- One of two equal legs that join a castor's crown to its wheel axle; 200 a year.
- Datum: swivel axis at the crown's top face.
- Crown: a U of 5 mm aluminium plate. Its flanges are 110 mm apart inside, reach 42 mm down and are flat from 13 mm down. They are 84 mm wide, centred on the swivel axis, and from 20 mm down their edges taper towards the axle.
- Axle: 80 mm off the swivel axis, 146 mm down; 100 mm long between the legs, with M8 threads in its ends.
- Tyre: 260 mm across, 85 mm wide, midway between the legs. It must come out for a puncture.
- Shock on the wheel: 300 N upward, together with 100 N sideways at the road.
- Used on wet roads, and knocked against kerbs.

The leg fills the space between flange and axle end, so it is a flat 5 mm plate: laser-cut 5052, the crown's own kind of sheet, welded to the flange's inner face. It starts 14 mm down, just below the crown's bend, and laps the flange by 28 mm. That leaves 7.5 mm beside the tyre.

Side load decides the width. Each leg takes half of the 100 N, 104 mm below the crown's edge: 5.2 N m. The wheel's own lever only pulls on one leg and pushes on the other. The plate is 77 mm wide there, so it sees about 16 MPa. The pushed leg also carries 150 N of the shock and 124 N from that lever, 67 mm off the plate's middle, which adds 4.4 MPa. About 21 MPa in all is low enough beside a weld. From 20 mm down it tapers with the crown to a rounded foot 18 mm below the axle.

A plain 9 mm hole takes an M8 screw into the axle; with both screws out, the wheel drops free. Tumbling breaks the edges before coating.

The model, in FreeCAD:

```python
"""Fork leg, drawn flat: x from the swivel axis, y up from the crown's top face, z from the middle of the plate."""

import FreeCAD as App
import Part
from FreeCAD import Vector

CLEAR = {3: 3.4, 4: 4.5, 5: 5.5, 6: 6.6, 8: 9, 10: 11}
TYRE_D = 260
AXLE_Z = TYRE_D / 2
TRAIL = 80
FORK_T = 5
FORK_TOP = 276
FORK_R = 8
FORK_CROWN = (-42, 42)
FORK_EYE = 18

(front, rear), foot = FORK_CROWN, AXLE_Z - FORK_TOP - FORK_EYE
top = -FORK_T - FORK_R - 1

points = [(front, top), (front, -20), (-TRAIL - 26, foot), (-TRAIL + 10, foot), (rear, -20), (rear, top)]
corners = [Vector(x, y, -FORK_T / 2) for x, y in points]
leg = Part.Face(Part.makePolygon(corners + corners[:1])).extrude(Vector(0, 0, FORK_T))

# the two upright edges at the foot
foot_edges = [e for e in leg.Edges
              if abs(e.CenterOfMass.y - foot) < 1e-4 and abs(e.CenterOfMass.z) < 1e-4]
leg = leg.makeFillet(15, foot_edges)

axle_hole = Part.makeCylinder(CLEAR[8] / 2, 2 * FORK_T, Vector(-TRAIL, AXLE_Z - FORK_TOP, -FORK_T))
leg = leg.cut(axle_hole)

result = leg
Part.show(result)
```
